A walking robot's front leg servo is held at the top by this post, and we need 100 a year for indoor use. Measure from the hip axis, u outward and v up. The post's outer face lies against the servo's lugs. The servo's case fills u −10 to 10 and v −10 to 30, with its corners rounded to 1.5 mm, and must slide out toward +u. Its upper lug has holes at (±5, 34): the outer takes a 2 mm tapping screw, the inner slips over a brass sleeve of 3.4 mm diameter, which is glued into the post and stands 2.4 mm out of its outer face, so the servo is first drawn that far off the post and then slid out.

The oak deck's top is at v = −10, and the deck is 6.5 mm thick. A cross plate, also 6.5 mm thick, butts against the post's inner face from u −20 to 6.5, with its underside at v = 30.4. At the upper lug the servo pushes with up to 11 N square to the face and 7.5 N along u.

Because the servo leaves sideways, the post can't surround it. I make an inverted L: a leg inboard of the case and an arm over it, with 0.4 mm of play on both sides of the inside corner. It is routed from 6.5 mm oak like its neighbours, and that corner keeps a 1.6 mm cutter radius.

The foot is 14 mm wide and goes 2 mm into the deck, with two pilots for screws from below. Even without help from the cross plate, 11 N at 44 mm above the deck gives 0.48 N·m. Over 14 × 6.5²/6 = 99 mm³ that is about 5 MPa, well within oak's strength along the grain.

The arm, 14 mm high, takes the lug's two holes and two 3.1 mm dowel holes into the cross plate. The dowels sit at u = 0.5 and −15. The first falls between the lug holes, with about 2.2 mm of oak left on each side.

The part in CadQuery (millimetres):

```python
"""Upright, lying flat: x is u and y is v, from the hip axis; z = 0 is halfway through the wood."""

import cadquery as cq

WOOD = 6.5
EASE = 1  # radius on all edges
CORNER = 1.6  # inside corners keep the cutter's radius
PILOT = 1.4
PILOT_RUN = 1  # past a screw's tip
GLUE_GAP = 0.1
SERVO_L, SERVO_W, SERVO_AXIS = 40, 20, 10
SERVO_MID = SERVO_L / 2 - SERVO_AXIS
LUG_PITCH = 48
LUG_ACROSS = 10
HIP_Z = SERVO_AXIS
SEAT_OUT = 9.5
SERVO_TOP = SERVO_L - SERVO_AXIS
WINDOW_PLAY = 0.4
UPRIGHT_TOP, UPRIGHT_NECK, UPRIGHT_HEEL = 44.5, -19, -26.5
UPRIGHT_TOE, HOUSING = -12.5, 2  # each upright's foot stands in a housing of this depth in the deck
FOOT_SCREWS, FOOT_SCREW_L = (-23, -16), 16  # u of the foot's two pilots; length of their screws
HIGH_LUG_V = SERVO_MID + LUG_PITCH / 2
DOWEL_V = SERVO_TOP + WINDOW_PLAY + WOOD / 2
DOWELS = (0.5, -15)
DOWEL_D = 3
ANCHOR = (-LUG_ACROSS / 2, HIGH_LUG_V)  # the upper lug's inner hole
NUT_D = 3.4

WINDOW_U, WINDOW_V, FOOT_V = -SERVO_W / 2 - WINDOW_PLAY, SERVO_TOP + WINDOW_PLAY, -HIP_Z - HOUSING
# (x, y, radius)
corners = [
    (UPRIGHT_HEEL, FOOT_V, 1.2),
    (UPRIGHT_TOE, FOOT_V, 1.2),
    (UPRIGHT_TOE, HOUSING - HIP_Z, 10),
    (WINDOW_U, 0, 10),
    (WINDOW_U, WINDOW_V, CORNER),
    (SEAT_OUT, WINDOW_V, 1.2),
    (SEAT_OUT, UPRIGHT_TOP, 3.5),
    (UPRIGHT_NECK, UPRIGHT_TOP, 6),
    (UPRIGHT_HEEL, 1 - HIP_Z, 10),
]
# (x, y, diameter)
holes = [
    (*ANCHOR, NUT_D + GLUE_GAP),
    (LUG_ACROSS / 2, HIGH_LUG_V, PILOT),
    *[(u, DOWEL_V, DOWEL_D + GLUE_GAP) for u in DOWELS],
]

piece = cq.Workplane("XY").polyline([(x, y) for x, y, _ in corners]).close().extrude(WOOD / 2, both=True)
for x, y, radius in corners:
    piece = piece.edges(cq.selectors.NearestToPointSelector((x, y, 0))).fillet(radius)
piece = piece.faces("<Z or >Z").edges().fillet(EASE)

for x, y, diameter in holes:
    piece = piece.faces(">Z").workplane(origin=(x, y, WOOD / 2)).hole(diameter)

foot_pilots = (
    cq.Workplane("XZ", origin=(0, FOOT_V, 0))
    .pushPoints([(u, 0) for u in FOOT_SCREWS])
    .circle(PILOT / 2)
    .extrude(-(FOOT_SCREW_L - WOOD + HOUSING + PILOT_RUN))
)

result = piece.cut(foot_pilots)
```
